A screw that holds a prosthetic fingertip on sits at the bottom of a 4.4 mm hole in the front of the tip, and this part keeps dirt out of that hole. Along the hole's axis, measured from the tip joint, the screw head ends at 15.8 mm and the rounded fingertip surface lies just under 20 mm; the wall is printed nylon and can be given small recesses. It must stay in through knocks and washing, come out with a pick when the clinic changes the tip, and leave nothing standing proud, on 400 fingertips a year.

The plug has to hold without glue and still come out, so it is soft and snaps in. Silicone does both and feels like a grip.

It fills the 4.4 mm hole from 16 mm outward, which leaves 0.2 mm over the screw head. Its outer end follows the rounded fingertip, so no edge catches.

Two barbs at the inner end, one on each side, hold it in recesses in the nylon. Each is 0.8 mm long, 2.4 mm wide and 0.5 mm high, which makes the plug 5.4 mm across there; silicone squeezes through the 4.4 mm hole easily. As the barbs lie at the inner face, the plug is widest there and lifts out of a plain two-plate mould that parts at that face.

The model, in CadQuery:

```python
"""Tip plug."""

import math
import cadquery as cq

TIP_SCREW_Y = -0.4
TIP_FULL = (2.4, 2.6)
TIP_ROWS = [(-7, 6.9, -4.2, 7.8, -0.4), (0, 7.3, -5.7, 7.3, -0.5), (6, 8, -6.8, 6.3, -0.7), (10, 8.3, -7.9, 5.3, -1),
            (13, 8, -8.3, 4.4, -1.3), (16, 7, -7.8, 2.9, -1.6), (18.3, 5.2, -6.2, 1.4, -1.7), (19.7, 2.8, -4, 0, -1.7), (20.2, 0.7, -2.3, -1.2, -1.7)]
PLUG_D, PLUG_FROM, PLUG_BARB = 4.4, 16, (0.8, 2.4, 0.5)  # it closes the DIN 974 counterbore for M2; a barb on each side: length, width, height


def between(rows, count, steps):
    """Rows at even steps, on curves that pass through the given ones and never overshoot them."""
    rates = [[(v - u) / h for u, v in zip(a, b)] for a, b, h in zip(rows, rows[1:], steps)]
    slopes = [rates[0], *([2 * p * q / (p + q) if p * q > 0 else 0 for p, q in zip(a, b)] for a, b in zip(rates, rates[1:])), rates[-1]]
    out = []
    for i in range(count):
        s, k = i * sum(steps) / (count - 1), 0
        while k < len(steps) - 1 and s > steps[k]:
            s, k = s - steps[k], k + 1
        t, h = s / steps[k], steps[k]
        out.append([(1 + 2 * t) * (1 - t) ** 2 * a + t * (1 - t) ** 2 * h * p + t * t * (3 - 2 * t) * b + t * t * (t - 1) * h * q
                    for a, b, p, q in zip(rows[k], rows[k + 1], slopes[k], slopes[k + 1])])
    return out


def oval(angle, full):
    """A point of a unit oval: full is 2 for a circle and more for a squarer one."""
    c, s = math.cos(math.radians(angle)), math.sin(math.radians(angle))
    r = (abs(c) ** full + abs(s) ** full) ** (-1 / full)
    return r * c, r * s


def skin(rings):
    """A smooth solid through closed rings of points."""
    def arc(ring, start, count):
        at = lambda k: ring[k % len(ring)]
        ways = [((at(k + 1) - at(k - 1)) * 8 - at(k + 2) + at(k - 2)) * (1 / 12) for k in (start, start + count)]
        return cq.Edge.makeSpline([at(start + k) for k in range(count + 1)], tangents=ways,
                                  parameters=[float(k) for k in range(count + 1)], scale=False)
    half = len(rings[0]) // 2
    return cq.Solid.makeLoft([cq.Wire.assembleEdges([arc(ring, 0, half), arc(ring, half, half)]) for ring in rings])


def cover_body(rows, full, count):
    steps = [math.hypot(b[0] - a[0], b[1] - a[1]) for a, b in zip(rows, rows[1:])]
    points = [oval(a, full[a > 180]) for a in range(90, 360, 15)] + [oval(a, full[0]) for a in range(0, 90, 15)]
    return skin([[cq.Vector(x, mid + s * (back - mid if s > 0 else mid - palm), c * w) for c, s in points]
                 for x, w, palm, back, mid in between(rows, count, steps)])


tip_body = cq.Workplane(obj=cover_body(TIP_ROWS, TIP_FULL, 18))

length, width, height = PLUG_BARB
plug_barbs = (
    cq.Workplane("YZ", origin=(PLUG_FROM, TIP_SCREW_Y, 0))
    .rect(width, PLUG_D + 2 * height)
    .extrude(length)
    .edges("|X")
    .fillet(0.5)
)

plug = (
    cq.Workplane(cq.Plane(origin=(PLUG_FROM, TIP_SCREW_Y, 0), xDir=(0, 0, -1), normal=(1, 0, 0)))
    .circle(PLUG_D / 2)
    .extrude(10)
    .intersect(tip_body)
    .union(plug_barbs)
)

result = plug
```
